- Seals the screwed outlets at the bottom of a spray tank: two with pumps, one with a drain cap. Three per aircraft, 6,000 a year.
- Datum: the port's flat end face, on its axis.
- Port: 20 mm bore, M36 x 2 male thread outside, whose root is about 33.5 mm.
- Counterface: flat and parallel, inside the pump's or cap's nut. It comes to rest 2.0 mm from the datum.
- In the pump ports a filter's flange, 24.6 mm across and 2.0 mm thick, lies on the end face and stops the nut. The drain has no such flange and is tightened by hand.
- Pressure: the liquid's own head, under 0.1 bar, and light suction.
- Solvent-based farm chemicals; opened often for cleaning.

The pressure is low but the liquids are harsh, so the material matters most. FKM resists most solvents in crop sprays. A flat ring cut from sheet on a steel-rule die is enough, as both faces are flat.

The inside is 25 mm, which just clears the filter's flange. The outside is 31.5 mm, inside the thread's root, so the unsqueezed ring lies wholly on the end face and slips through the nut's thread.

Sheet of 2.5 mm in a gap of 2.0 is squeezed by a fifth. On the pumps the flange limits this, however hard the nut is turned. On the drain the squeeze depends on the user's hand, which I accept at this pressure.

The outside also leaves the ring room to spread in the pump ports. Rubber keeps its volume, so a fifth less height takes a quarter more area. Held at 24.6 mm inside by the flange, a ring of 33 mm would spread to about 34.4 mm outside, 0.6 mm more than the 33.8 mm between the crests of the nut's thread. They would bite into it at each opening, and the nut might feel tight before it met the flange. From 31.5 mm, the ring spreads to 32.6 mm and stays clear.

The part in build123d (millimetres):

```python
"""Port gasket."""

import math
from build123d import *

def anticlockwise(points):
    area = sum(a[0] * b[1] - b[0] * a[1] for a, b in zip(points, [*points[1:], points[0]]))
    return list(points) if area > 0 else list(points)[::-1]


def rounded(points, r=0.0, closed=True):
    """Lines and arcs through corners (x, y) or (x, y, radius)."""
    spots, count, runs = [Vector(p[0], p[1]) for p in points], len(points), []
    for k, p in enumerate(points):
        radius = (p[2] if len(p) > 2 else r) if closed or 0 < k < count - 1 else 0
        here = spots[k]
        back, on = (spots[k - 1] - here).normalized(), (spots[(k + 1) % count] - here).normalized()
        half = math.radians(back.get_angle(on)) / 2
        if radius <= 0 or half > 1.569:
            runs.append([here])
            continue
        leg, rise = radius / math.tan(half), radius / math.sin(half) - radius
        runs.append([here + back * leg, here + (back + on).normalized() * rise, here + on * leg])
    edges = []
    for k, run in enumerate(runs):
        if len(run) == 3:
            edges.append(Edge.make_three_point_arc(*run))
        if (closed or k < count - 1) and (runs[(k + 1) % count][0] - run[-1]).length > 1e-5:
            edges.append(Edge.make_line(run[-1], runs[(k + 1) % count][0]))
    return Wire(edges)


def outline(points, r=0.0, on=Plane.XY):
    return Face(rounded(anticlockwise(points), r)).moved(on.location)


def section(points, r=0.0, on=Plane.XY):
    """A sketch of (radius, height) beside the z axis of a plane."""
    return outline(points, r, Plane.XZ).moved(on.location)


def turned(points, r=0.0, on=Plane.XY, mode=Mode.ADD):
    revolve(section(points, r, on), Axis(on.origin, on.z_dir), mode=mode)


def ring(outer, inner, z0, z1):
    """The section of a ring, by its diameters."""
    return [(inner / 2, z0), (outer / 2, z0), (outer / 2, z1), (inner / 2, z1)]


PORT_GASKET = (31.5, 25, 2.5)  # outside, inside, thickness; squeezed, it stays clear of the nut's thread

with BuildPart() as gasket:
    turned(ring(*PORT_GASKET[:2], 0, PORT_GASKET[2]))

result = gasket.part
```
